A valve closes when a stem pushes this piece down on three domed spring-steel foils, each 0.1 mm thick with a free radius of 66 mm, and bends them onto a seat edge 7.3 mm across. Measured from the top of the foils' clamped edge, the piece must touch them at 0.35 mm on the axis when shut, while the stem's flat end, 7.3 mm across, stands at 9.35 mm.

It slides 0.75 mm upward in a 12.00 mm bore that runs from 3.7 to 9.7 mm; below that the bore is 13 mm. The load is up to 455 N, for a million cycles, in dry air. It must not crease or scratch the foils. Make 3,000 a year.

The foils set the shape of the working end. A crown of 50 mm radius bends them to 276,000 × 0.05 × (1/66 + 1/50) = 485 MPa; half that radius would take them to about 760 MPa. The crown rises 0.13 mm at the seat's edge and 0.36 mm at the rim, so the foils roll on it and stay off the rim.

The rest is a plain plug, 9 mm long to fill the space between foils and stem, and 11.94 mm across for 0.06 mm of play in its bore. It is joined to nothing, and so drops in from above.

It never meets the gas, and the stem's end bears only 455 / 42 = 11 MPa, so free-cutting 303 will do. The shank is turned from bar, then the crown, which is polished because the foils move on it.

The model, in FreeCAD:

```python
"""Button, crown down; z = 0 is the crown's tip, 0.35 mm above the top of the foils' clamped edge when shut."""

import math
import FreeCAD as App
import Part
from FreeCAD import Vector

PLAY = 0.06
BREAK = 0.3
CROWN_R, BUTTON_BORE, BUTTON_H = 50, 12, 9  # the foils roll on the crown, inside its rim


def crown(d):
    """Rise of the button's crown from its tip to the diameter d."""
    return CROWN_R - math.sqrt(CROWN_R ** 2 - d ** 2 / 4)


BUTTON_D = BUTTON_BORE - PLAY

tip = Vector(0, 0, 0)
rim = Vector(BUTTON_D / 2, 0, crown(BUTTON_D))
shank = Part.makePolygon([
    tip,
    Vector(0, 0, BUTTON_H),
    Vector(BUTTON_D / 2 - BREAK, 0, BUTTON_H),
    Vector(BUTTON_D / 2, 0, BUTTON_H - BREAK),
    rim,
])
arc = Part.Arc(rim, Vector(BUTTON_D / 4, 0, crown(BUTTON_D / 2)), tip).toShape()
profile = Part.Face(Part.Wire(shank.Edges + [arc]))

result = profile.revolve(Vector(0, 0, 0), Vector(0, 0, 1), 360)
Part.show(result)
```
